This is the fixed internal gear of a planetary stage that drives a robot's leg. Heights are from the floor of its aluminium housing.

- Housing bore: 62 mm. A flat clamp ring, 47 mm inside and 62 mm outside, presses on the gear at height 8 mm.
- Three planets run inside it, on a radius of 15 mm: 48 teeth, module 0.5, 20 degrees, profile shift -0.3, face width 7 mm centred at height 4 mm. The sun has 12 teeth with a shift of +0.3.
- Two hardened dowels, 3 mm in diameter, stand upright on the 62 mm circle, opposite each other. They reach height 7.5 mm and stop the gear from turning.
- Peak torque on the gear is 23.4 N m, in both directions.
- It runs in grease, sealed from outside.
- Quantity: 80 a year.

The tooth count follows from the neighbours: 12 + 2 x 48 = 108, with the planets' shift of -0.3 so that they mesh at a radius of 15 mm.

Each planet pushes with 23.4 / 3 / 0.027 = 290 N. On 7 mm of face at module 0.5, with a form factor near 0.5, that is about 165 MPa, which suits 42CrMo4. The blank is turned to 61.9 x 8 mm and the teeth are broached straight through, so nothing may close the bore.

The outside is 0.1 mm under the housing bore, so the gear drops in without a press that would distort thin teeth. The dowels take the torque in two half-round seats, reamed in a jig: 377 N each, or about 34 MPa on the seat. Some 2 mm of steel remains between seat and tooth root. The 8 mm width brings the face up to the clamp ring, above the dowels' ends.

The part in build123d (millimetres):

```python
"""Hip ring gear. The housing's floor lies at z = -16.5 and z points up, so a height above the floor is z + 16.5."""

from math import acos, cos, degrees, pi, radians, sin, tan
from types import SimpleNamespace as Sizes
from build123d import *

LEAD_IN = 0.3


def polar(r, angle, start=(0, 0)):
    return start[0] + r * cos(radians(angle)), start[1] + r * sin(radians(angle))


HIP = Sizes(name="Hip", motor_d=70, stack=18, longer=10, winding=5, gap_d=51, rotor_bore=40, rim=2, pin_r=30, planet=48, ring_d=62, well_d=42, face=3.5, sink=6.5, pin_head=3.5,
            sun="Hip sun shaft", roller_bore=40, torque=(1.25, 2.6), ohms=0.46, bus_amps=10, fuse_amps=15)
WHEEL = Sizes(name="Wheel", motor_d=50, stack=8, longer=0, winding=4, gap_d=35, rotor_bore=26, rim=1.6, pin_r=21, planet=30, ring_d=43, well_d=32, face=-3.5, sink=2.6, pin_head=2.5,
              sun="Sun shaft", roller_bore=30, torque=(0.25, 0.7), ohms=0.84, bus_amps=7.5, fuse_amps=10)
MODULE = 0.5
SUN_TEETH = 12
SHIFT = 0.3
BACKLASH = 0.03
PRESSURE_ANGLE = 20
CASE_WALL = 4
RING_FLOAT = 0.1
for size in (HIP, WHEEL):
    size.case_d, size.ring, size.orbit = size.motor_d + 2 * CASE_WALL, SUN_TEETH + 2 * size.planet, MODULE * (SUN_TEETH + size.planet) / 2
    size.ratio, size.screw_r, size.cover_screw_r = 1 + size.ring / SUN_TEETH, size.motor_d / 2, (size.motor_d + CASE_WALL) / 2
    size.board_d = size.motor_d - 2
Z_RING = -8.5
Z_FLOOR = -16.5
KEY_ANGLES = (90, 270)
KEY_D = 3
ROLLER_H = 5.5
ROLLER_SHOULDER = 2
for size in (HIP, WHEEL):
    size.roller_d = size.roller_bore + 2 * ROLLER_H
    size.shoulder_d, size.lip_d = size.roller_bore + 2 * ROLLER_SHOULDER, size.roller_d - 2 * ROLLER_SHOULDER


def outline(section):
    """(radius, z) corners of a turned section given as (diameter, z) or (diameter, z, chamfer)."""
    points, out = [Vector(p[0] / 2, p[1]) for p in section], []
    for k, p in enumerate(points):
        if len(section[k]) > 2:
            out += [p + (points[j % len(points)] - p).normalized() * section[k][2] for j in (k - 1, k + 1)]
        else:
            out.append(p)
    return [(p.X, p.Y) for p in out]


def turned(section):
    return Plane.XZ * Face(Wire.make_polygon(outline(section)))


def ring_section(bore, outside, z0, z1, edge=None):
    broken = (edge,) if edge else ()
    return [(bore, z0), (outside, z0, *broken), (outside, z1, *broken), (bore, z1)]


def gear_circles(teeth, shift, inner=False):
    """Root and tip radius; for the gaps of a ring gear, its tips and its roots."""
    below, above = (0.8, 1.25) if inner else (1.2, 1)
    return MODULE * (teeth / 2 + shift - below), MODULE * (teeth / 2 + shift + above)


def gear_teeth(teeth, shift, inner=False):
    """For each involute tooth, the points of its rising and its falling flank; the first tooth lies on +x."""
    pitch, slope = MODULE * teeth / 2, radians(PRESSURE_ANGLE)
    base, (low, high) = pitch * cos(slope), gear_circles(teeth, shift, inner)
    half = (MODULE * (pi / 2 + 2 * shift * tan(slope)) + (BACKLASH if inner else -BACKLASH)) / 2 / pitch
    turn = lambda r: degrees(half + tan(slope) - slope - tan(a := acos(min(base / r, 1))) + a)
    start = base if base - low > 0.15 else low
    radii = [low] * (start > low) + [start, (start + high) / 2, high]
    return [([polar(r, k * 360 / teeth - turn(r)) for r in radii], [polar(r, k * 360 / teeth + turn(r)) for r in radii[::-1]]) for k in range(teeth)]


def gear(teeth, shift, inner=False):
    flanks, edges = gear_teeth(teeth, shift, inner), []
    for k, (rise, fall) in enumerate(flanks):
        edges += [Edge.make_line(*rise[:2]), Edge.make_line(*fall[2:])] if len(rise) > 3 else []
        edges += [Edge.make_three_point_arc(*rise[-3:]), Edge.make_line(rise[-1], fall[0]), Edge.make_three_point_arc(*fall[:3]), Edge.make_line(fall[-1], flanks[(k + 1) % teeth][0][0])]
    return Face(Wire(edges))


def circle_of(radius, angles, z=0):
    return [(*polar(radius, angle), z) for angle in angles]


size = HIP

with BuildPart() as part:
    revolve(turned(ring_section(0, size.ring_d - RING_FLOAT, Z_FLOOR, Z_RING, LEAD_IN)))
    extrude(Pos(0, 0, Z_FLOOR) * gear(size.ring, -SHIFT, True), Z_RING - Z_FLOOR, dir=(0, 0, 1), mode=Mode.SUBTRACT)
    with Locations(*circle_of(size.ring_d / 2, KEY_ANGLES, Z_RING)):
        Hole(KEY_D / 2)

result = part.part
```
